Turns crossed rollers (3.5 x 3.4 mm) from a guide block's loaded row into its return row. Two per slide, 2,000 a year.

x runs left from the centreline, z up from the base, y out from the block's end.
- Rows at x 22.1 and 14.6, z 12.3. Between them sits a half spool: axis x 18.35, radius 3.15, height 6.
- Block flank x 21.5, underside z 8. M2.5 threads at (17, 23.5) and (15, 18); 2 mm locating holes at (19.2, 18.3) and (14, 26.2).
- Channel wall x 22.4, with a 90° vee. Behind the rollers a groove, 1.2 mm wide, runs to x 25.3.
- A lip seal, 1.2 mm thick, passes at z 24, 1.5 mm into the flank.
- Outside, a 1 mm rubber wiper under a plate, squeezed by 15 %.
- A bearing retainer passes at x 10.8.
- At one end of the block a grease nipple, 4 mm across flats, stands at (10.4, 30.5).
- Depth: 8.5 mm at most.
- Rollers arrive at 250 mm/s.

Rollers leaving the vee must be caught without a step. A finger 0.9 mm thick therefore reaches into the groove behind them, to x 25.1. It starts 0.6 mm from the block's face and follows their path, and a broader scoop in the vee takes over from it. The finger's tip is only about 0.6 mm deep, so wear there has to be tested.

I mould the cap in acetal, which is slippery and holds such detail. The body is 7.5 mm deep, from x 11.3 to 21.5. Its curved passage matches the spool's and is open toward the block, so the cap can be filled with rollers and grease before fitting.

Two 1.9 mm pegs locate it. Round the screw holes stand sleeves 0.85 mm high: they take the screws' force and stop the 1 mm wiper at 15 % squeeze. Blind holes from outside thin the heavy spots, against sink marks.

CAD program (CadQuery, mm):

```python
"""Return cap left. Seen along +y, x runs right here, against the brief's x, so the finished cap lies at negative x."""

import math
import cadquery as cq

CLEAR = {2.5: 2.9, 3: 3.4, 5: 5.5}  # clearance holes
LEAD_IN = 0.3
RACE_X = 22.1
RACE_Z = 12.3
TURN_R, WAY_W, WAY_REACH = 3.75, 3.8, 2.4  # the way through turns and return tubes: a square on its diagonal, with cut corners
TURN_X = RACE_X - TURN_R
BLOCK_W = 43
BLOCK_Z0 = 8
FLANK_X = BLOCK_W / 2
CAP_SCREWS = [(17, 23.5), (15, 18)]
PEGS = [(19.2, 18.3), (14, 26.2)]
PEG_D = 1.9
PEG_L = 1.5
SEAL_SLOT_Z, SEAL_SLOT_W, SEAL_SLOT_DEPTH = 24, 1.2, 1.5
CAP_T, CAP_X0, CAP_Z1, CAP_R, CAP_DRAFT = 7.5, 11.3, 28.5, 1, 0.6
FINGER_X, FINGER_W, FINGER_Y = 25.1, 0.9, 0.6  # starts behind the rollers' path in the channel's relief, and picks them up along it
SCOOP_W, SCOOP_Y = 3, 3.5  # follows the finger in the channel's vee
CAP_CORES = [(*PEGS[0], 2.6, 2), (*PEGS[1], 2.4, 2), (13.2, 22.2, 1.8, 2), (19.3, 26.6, 2, 2), (13.3, RACE_Z + 2.3, 2, 4.8), (13.3, RACE_Z - 2.3, 2, 4.8)]  # x, z, diameter and floor
GUIDE_R, GUIDE_H, GUIDE_PLAY, GUIDE_GATE = FLANK_X - TURN_X, 6, 0.1, 2  # the spool in each turn, and the cap's opening beside it
SLEEVE_D, SLEEVE_H = 4.5, 0.85  # the caps' sleeves take the screws' force and limit the wiper's squeeze to 15 %


def section(y):
    """The plane across the slide at y; sketches on it are drawn in x and z."""
    return cq.Workplane("XZ", origin=(0, y, 0))


def half_turn(radius, height):
    """Half a turn about z, toward +y, of a core with the rollers' way added to it."""
    corner = WAY_W / math.sqrt(2) - WAY_REACH
    return (
        cq.Workplane("XZ")
        .polyline([
            (0, -height / 2),
            (radius, -height / 2),
            (radius, -WAY_REACH),
            (TURN_R + corner, -WAY_REACH),
            (TURN_R + WAY_REACH, -corner),
            (TURN_R + WAY_REACH, corner),
            (TURN_R + corner, WAY_REACH),
            (radius, WAY_REACH),
            (radius, height / 2),
            (0, height / 2),
        ])
        .close()
        .revolve(180, (0, 0, 0), (0, 1, 0))
    )


def make_return_cap_right():
    """y = 0 is the face that lies on the block."""
    pocket_h, scoop_r = GUIDE_H + 2 * GUIDE_PLAY, SCOOP_W / math.sqrt(2)
    outline = cq.Sketch().rect(FLANK_X - CAP_X0, CAP_Z1 - BLOCK_Z0).vertices().fillet(CAP_R)
    cap = (
        section(CAP_T)
        .center((CAP_X0 + FLANK_X) / 2, (BLOCK_Z0 + CAP_Z1) / 2)
        .placeSketch(outline)
        .extrude(CAP_T, taper=CAP_DRAFT)
    )
    scoop = (
        section(CAP_T)
        .polyline([
            (TURN_X, RACE_Z - scoop_r),
            (RACE_X, RACE_Z - scoop_r),
            (RACE_X + scoop_r, RACE_Z),
            (RACE_X, RACE_Z + scoop_r),
            (TURN_X, RACE_Z + scoop_r),
        ])
        .close()
        .extrude(CAP_T - SCOOP_Y, taper=CAP_DRAFT)
    )
    finger = (
        section(CAP_T)
        .center((RACE_X + FINGER_X) / 2, RACE_Z)
        .rect(FINGER_X - RACE_X, FINGER_W)
        .extrude(CAP_T - FINGER_Y, taper=CAP_DRAFT)
    )
    cap = cap.union(scoop).union(finger)

    turn = half_turn(GUIDE_R + GUIDE_PLAY, pocket_h).translate((TURN_X, 0, RACE_Z))
    gate = cq.Workplane(origin=(TURN_X, 0, RACE_Z)).box(TURN_R, GUIDE_GATE, pocket_h, centered=(False, False, True))
    cap = cap.cut(turn).cut(gate)

    # slot for the side seal
    slot = (
        cq.Workplane("ZX")
        .center(SEAL_SLOT_Z, FLANK_X)
        .rect(SEAL_SLOT_W + 0.2, 2 * SEAL_SLOT_DEPTH + 0.2)
        .extrude(CAP_T, taper=CAP_DRAFT)
    )
    cap = cap.cut(slot)

    sleeves = section(CAP_T).pushPoints(CAP_SCREWS).circle(SLEEVE_D / 2).extrude(-SLEEVE_H)
    holes = section(CAP_T + SLEEVE_H).pushPoints(CAP_SCREWS).circle(CLEAR[2.5] / 2).extrude(CAP_T + SLEEVE_H)
    cap = cap.union(sleeves).cut(holes)

    for x, z, d, floor in CAP_CORES:
        cap = cap.cut(section(CAP_T).center(x, z).circle(d / 2).extrude(CAP_T - floor, taper=CAP_DRAFT))

    pegs = section(0).pushPoints(PEGS).circle(PEG_D / 2).extrude(PEG_L)
    return cap.union(pegs).faces("<Y").edges().chamfer(LEAD_IN)


result = make_return_cap_right().mirror("YZ")
```
